This cap closes the front of a diving vehicle's electronics hull and holds the vehicle's front plate. Datum: the end face of the hull tube.

- Tube: 130 outside; mouth 125 for the first 9 mm, then a seal seat of 123 H8 from 12 to 27 deep. Three 4.5 mm holes pass its wall 6 mm from the end, at 30, 150 and 270 degrees.
- Front plate: its back lies 24 mm outside the datum. Clearance holes for M4 on a 55 mm radius, every 45 degrees from -45 to 225.
- Inside, a 97.4 mm ring slides in from the tube and ends 6 mm outside the datum. A 28 x 20 mm thermal pad presses on a flat surface 14 mm outside it and brings 12 W.
- 2 MPa outside, sea water, 12 a year.

Pressure, heat and sea water together point to 6061-T6 aluminium, anodised. The cap is round, so it is turned in two chuckings.

A 26 mm spigot carries two grooves for 117 x 3 mm O-rings. Their floor is 118.3 mm across, which leaves 2.35 mm for the 3 mm cord: 22% squeeze. Water pushes the flange on to the tube's end, so the three M4 lock screws only keep the cap in. They sit outside the seals, in blind holes.

The inside is bored to 98 mm, which guides the ring and leaves a 10 mm floor at the pad's height. That floor bears 1.24 x 2 x 49² / 10² = 60 MPa, against a yield of 240. The seven M4 threads for the front plate lie in the thick rim outside the bore, with 4 mm of metal between, so none of them can leak.

The model, in CadQuery:

```python
"""Front cap."""

import math
import cadquery as cq

HULL_D = 130
HULL_SEAT = 123
HULL_MOUTH = 125
CAP_FLANGE, CAP_SPIGOT, CAP_LAND, CAP_ROOM, CAP_FLOOR = 24, 26, 10, 98, 10
HULL_GROOVE_D, HULL_GROOVE_WIDTH, HULL_GROOVES = 118.3, 4, (12, 18.5)  # for 117 x 3 O-rings
FRONT_LOCKS, LOCK_IN = (30, 150, 270), 6
FACE_SCREW_R, FACE_SCREW_ANGLES = 55, (-45, 0, 45, 90, 135, 180, 225)
PITCH = {2.5: 0.45, 3: 0.5, 4: 0.7, 5: 0.8, 8: 1.25, 10: 1.5, 12: 1.5}
TAP_DRILL = {2.5: 2.05, 3: 2.5, 4: 3.3, 5: 4.2, 8: 6.8, 10: 8.5, 12: 10.5}


def polar(r, angle):
    return r * math.cos(math.radians(angle)), r * math.sin(math.radians(angle))


def turned(profile):
    """A round piece about Z, from the corners (diameter, z) of its half section."""
    return cq.Workplane("XZ").polyline([(d / 2, z) for d, z in profile]).close().revolve(360, (0, 0, 0), (0, 1, 0))


def tapped(m, length):
    """The cutter of a tapped hole going down from the origin, its thread plain at the major diameter."""
    d = TAP_DRILL[m]
    depth = length + math.ceil(4 * PITCH[m]) / 2
    return turned([(0, 0), (m, 0), (m, -length), (d, -length), (d, -depth), (0, -depth - 0.3 * d)])


FACE_SCREWS = [polar(FACE_SCREW_R, angle) for angle in FACE_SCREW_ANGLES]

HULL_CAP = [(HULL_SEAT - 1.2, -CAP_SPIGOT), (HULL_SEAT - 0.2, 1.5 - CAP_SPIGOT), (HULL_SEAT - 0.2, -CAP_LAND), (HULL_MOUTH - 0.2, 1 - CAP_LAND),
            (HULL_MOUTH - 0.2, 0), (HULL_D, 0), (HULL_D, CAP_FLANGE - 1), (HULL_D - 2, CAP_FLANGE)]
HULL_CAP_ROOM = [(CAP_ROOM + 1, -CAP_SPIGOT), (CAP_ROOM, 0.5 - CAP_SPIGOT), (CAP_ROOM, CAP_FLANGE - CAP_FLOOR), (0, CAP_FLANGE - CAP_FLOOR)]

cap = turned([*HULL_CAP, (0, CAP_FLANGE), *HULL_CAP_ROOM[::-1]])

# O-ring grooves
for start in HULL_GROOVES:
    groove = (
        cq.Workplane("XY", origin=(0, 0, -start))
        .circle((HULL_SEAT + 1) / 2)
        .circle(HULL_GROOVE_D / 2)
        .extrude(-HULL_GROOVE_WIDTH)
    )
    cap = cap.cut(groove)

# radial lock screws
lock_hole = tapped(4, 7.5).rotate((0, 0, 0), (0, 1, 0), 90).translate((HULL_MOUTH / 2 - 0.1, 0, -LOCK_IN))
for angle in FRONT_LOCKS:
    cap = cap.cut(lock_hole.rotate((0, 0, 0), (0, 0, 1), angle))

# face screws
face_hole = tapped(4, 12)
for x, y in FACE_SCREWS:
    cap = cap.cut(face_hole.translate((x, y, CAP_FLANGE)))

result = cap
```
